The laminated core of a dry transformer stands over two steel skids, one near each end of its lower yoke. A pad fills the space between yoke and skid.

- Space: 5 mm high.
- The yoke is stepped. Its lowest step is a flat face 62 mm wide, made of sheet edges, and it crosses the skid's full 160 mm width.
- The skid is flat steel, free for 115 mm either side of the yoke's centreline.
- The skid is earthed. The core has its one earth connection elsewhere, and a second would let current circulate through it.
- Load: clamps also hold the core, but assume that its whole 1300 kg rests on the two pads, 6.4 kN each, with a steady 100 Hz hum.
- The core runs warm, in outdoor air of up to 40 °C.
- Quantity: 120 a year.

This pad has to carry weight and insulate at the same time. Steel packing would earth the core again through the skid, and rubber would creep under a constant load and let the core settle. GPO-3, a glass-reinforced polyester laminate, is stiff, insulating and used to warmth.

It is sawn from 5 mm sheet, the height of the space, so its faces need no machining. The width is 62 mm, equal to the yoke's lowest step; anything beyond that would carry nothing. The length is 150 mm, which uses nearly all of the skid's width and stays 5 mm inside each edge.

The pressure is 6400 N/(62 × 150 mm²) = 0.7 MPa, very little for this laminate even though it bears on sheet edges. There are no holes: the pad is glued to the skid, and the core's weight keeps it there.

The model, in CadQuery:

```python
"""Core pad."""

import cadquery as cq

COIL_Z = 1110
YOKE_DZ = 660
PACKETS = ((190, 62), (175, 96), (155, 126), (130, 152), (105, 170), (85, 180))  # plate width, stack
SKID = (590, 160, 12)
SKID_Z = 338
SKID_TOP = SKID_Z + SKID[2]

result = cq.Workplane("XY").box(
    PACKETS[0][1],
    150,
    COIL_Z - YOKE_DZ - PACKETS[0][0] / 2 - SKID_TOP,
    centered=(True, True, False),
)
```
